- Fixes a gearmotor in the side frame of a tracked trolley.
- Datum: the gearmotor's axis, on its front face, which lies flush with the frame's face; x along the track, y up.
- Gearhead: 60 mm across in a 60.04 mm bore of the frame; pilot 32 mm across and 2.5 high; four M5 threads on a 50 mm circle, at 45 degrees to x.
- A pinion hub, 22 mm across, turns on the axis from 3 mm in front of the datum.
- The frame's wall there is 6 mm of aluminium.
- Room: two 28 mm spacers stand at x ±56.5, y -11; a cover's skirt passes at y 34.5; a chain runs 6.4 mm in front of the datum.
- Peak torque 31 Nm, both ways.
- Damp, some chain grease.
- 4,000 a year.

With the two faces flush, a flat plate across both is enough. It is laser-cut from 4.76 mm 6061 plate, then drilled and countersunk in a jig.

The chain leaves 6.4 mm, so no screw head may stand out. All eight M5 screws are countersunk, 11.2 mm wide. The cone takes 2.85 mm of the thickness and leaves a plain land under it.

Four screws hold the gearhead and share the 31 Nm at a radius of 25 mm, 310 N each. The other four go into the frame on 68 x 50 mm, outside the 60 mm bore, and carry 184 N each at 42 mm.

The outline, 83 x 66 mm with rounded corners, leaves about 1 mm to each spacer and 1.5 mm to the skirt. The hole in the middle is 32.3 mm: it goes over the pilot and lets the pinion's hub turn inside it.

The model, in CadQuery:

```python
"""Motor plate."""

from math import cos, radians, sin
import cadquery as cq

SIDES = (-1, 1)
PLATE = 4.76  # stock 3/16 inch plate for 5 mm
CLEAR = {3: 3.4, 4: 4.5, 5: 5.5, 6: 6.6, 8: 8.4}
MOTOR_PILOT = (32, 2.5)
MOTOR_PCD = 50
MOTOR_PLATE, MOTOR_BOLTS, SUNK_HEAD = (83, 66), (68, 50), 11.2


def polar(r, angle):
    return r * cos(radians(angle)), r * sin(radians(angle))


GEARBOX_HOLES = [polar(MOTOR_PCD / 2, a) for a in (45, 135, 225, 315)]
MOTOR_PLATE_HOLES = [(i * MOTOR_BOLTS[0] / 2, j * MOTOR_BOLTS[1] / 2) for i in SIDES for j in SIDES]

result = (
    cq.Workplane("XY")
    .box(*MOTOR_PLATE, PLATE, centered=(True, True, False))
    .edges("|Z")
    .fillet(4)
    .faces(">Z")
    .workplane(origin=(0, 0, PLATE))
    .hole(MOTOR_PILOT[0] + 2 * 0.15)
    .pushPoints(GEARBOX_HOLES + MOTOR_PLATE_HOLES)
    .cskHole(CLEAR[5], SUNK_HEAD, 90)  # for ISO 10642 M5
)
```
